The head of a classroom robot car pans from side to side and carries an ultrasonic sensor. One part has to hold the sensor on the servo's arm and give the car a cat's face, with the sensor as its eyes.

Datum: the servo axis, at the top of the arm. Sizes in mm.

- The arm points forward. It has an M2 screw on the axis and pilot holes for 1.7 mm tapping screws at 8.6, 11.1, 13.6 and 16.1 from it.
- Sensor board: 45.5 x 21, with M1.6 holes at 42 x 17.5. Two cans, 16 across and 12 long, stand 25.4 apart on its front. Between them, a crystal 10.8 wide stands 8 above the board's centre, and solder joints 8.2 below it.
- The sensor faces straight ahead.
- The servo can stall at 0.15 N m.
- Indoor use; 2,000 a year.

A flat face and a level foot can be one piece of sheet with a single bend. I use 2 mm acrylic, cut flat on the laser, then heated along one line and bent to a 2 mm inside radius.

The foot tapers from the full jaw width to a 6 mm radius round the servo axis. The M2 screw clamps it there. Two tapping screws, at 11.1 and 16.1 mm, carry the torque: at stall the couple between them is 0.15 / 0.005 = 30 N.

The face stands 22 mm ahead of the axis, with the eyes 27 mm above the arm. The 16.4 mm eye holes leave 0.2 mm round each can. Two windows between them clear the crystal and the solder joints, so the board lies flat against the back. The narrowest web, between window and eye, is about 1.2 mm. The ear tips are rounded to 0.9 mm for small hands.

The part in build123d (millimetres):

```python
"""Face plate."""

import math
from build123d import *

M2_HOLE = 2.2
M16_HOLE = 1.8
HORN_HOLES = (8.6, 11.1, 13.6, 16.1)
FACE_T, FACE_BEND, FACE_Y, FOOT_R, FOOT_FULL = 2, 2, -22, 6, -16
JAW, CHEEK, TEMPLE, EAR_TIP, NOTCH, BROW = (21.4, 14.4), (26.8, 25.8), (24, 34), (18.6, 56.2), (10.4, 42.7), 44
EYE_X, EYE_Z, EYE_D = 12.7, 27, 16.4
WINDOW = [(4.4, 4.6), (7.5, 8.5), (6, 10.4)]
MOUTH = [(0, 6.3), (6.9, 10.4), (6.1, 12), (0, 8.5)]
SONAR_PITCH = (42, 17.5)
SONAR_HOLES = [(i * SONAR_PITCH[0] / 2, k * SONAR_PITCH[1] / 2) for i in (1, -1) for k in (1, -1)]
CUT = Mode.SUBTRACT


def mirrored(half):
    return [*half, *((-x, y) for x, y in reversed(half) if x)]


def face_outline():
    """The upright part of the face, above the bend."""
    low = FACE_T + FACE_BEND
    with BuildSketch() as face:
        with BuildLine():
            Polyline((0, low), (JAW[0], low), JAW)
            ThreePointArc(JAW, CHEEK, TEMPLE)
            Polyline(TEMPLE, EAR_TIP, NOTCH)
            mirror(about=Plane.YZ)
            ThreePointArc(NOTCH, (0, BROW), (-NOTCH[0], NOTCH[1]))
        make_face()
        fillet(face.vertices().group_by(Axis.Y)[-1], 0.9)
        with Locations((0, EYE_Z)):
            with Locations((EYE_X, 0), (-EYE_X, 0)):
                Circle(EYE_D / 2, mode=CUT)
            with PolarLocations(0, 2):  # windows for the crystal and the pins
                Polygon(*mirrored(WINDOW), align=None, mode=CUT)
            with Locations(*SONAR_HOLES):
                Circle(M16_HOLE / 2, mode=CUT)
        Polygon(*mirrored(MOUTH), align=None, mode=CUT)
    return face.sketch


def foot_outline():
    """The part of the face that lies on the horn, behind the bend"""
    start = FACE_Y + FACE_T + FACE_BEND
    with BuildSketch() as foot:
        with Locations((0, (start + FOOT_FULL) / 2)):
            Rectangle(2 * JAW[0], FOOT_FULL - start)
        lean = math.atan2(FOOT_FULL, JAW[0]) + math.acos(FOOT_R / math.hypot(JAW[0], FOOT_FULL))
        Polygon(*mirrored([(JAW[0], FOOT_FULL), (FOOT_R * math.cos(lean), FOOT_R * math.sin(lean))]), align=None)
        Circle(FOOT_R)
        Circle(M2_HOLE / 2, mode=CUT)  # the centre screw clamps face and horn to the spline
        with Locations(*[(0, -r) for r in HORN_HOLES[1::2]]):
            Circle(M16_HOLE / 2, mode=CUT)
    return foot.sketch


outer = FACE_T + FACE_BEND
with BuildPart() as face:
    with BuildSketch(Plane.XZ.offset(-FACE_Y)):
        add(face_outline())
    extrude(amount=-FACE_T)
    with BuildSketch(Plane.YZ):  # hot bend
        with Locations((FACE_Y + outer, outer)):
            Circle(outer)
            Circle(FACE_BEND, mode=CUT)
            Rectangle(outer, outer, align=Align.MAX, mode=Mode.INTERSECT)
    extrude(amount=JAW[0], both=True)
    extrude(foot_outline(), FACE_T, dir=(0, 0, 1))

result = face.part
```
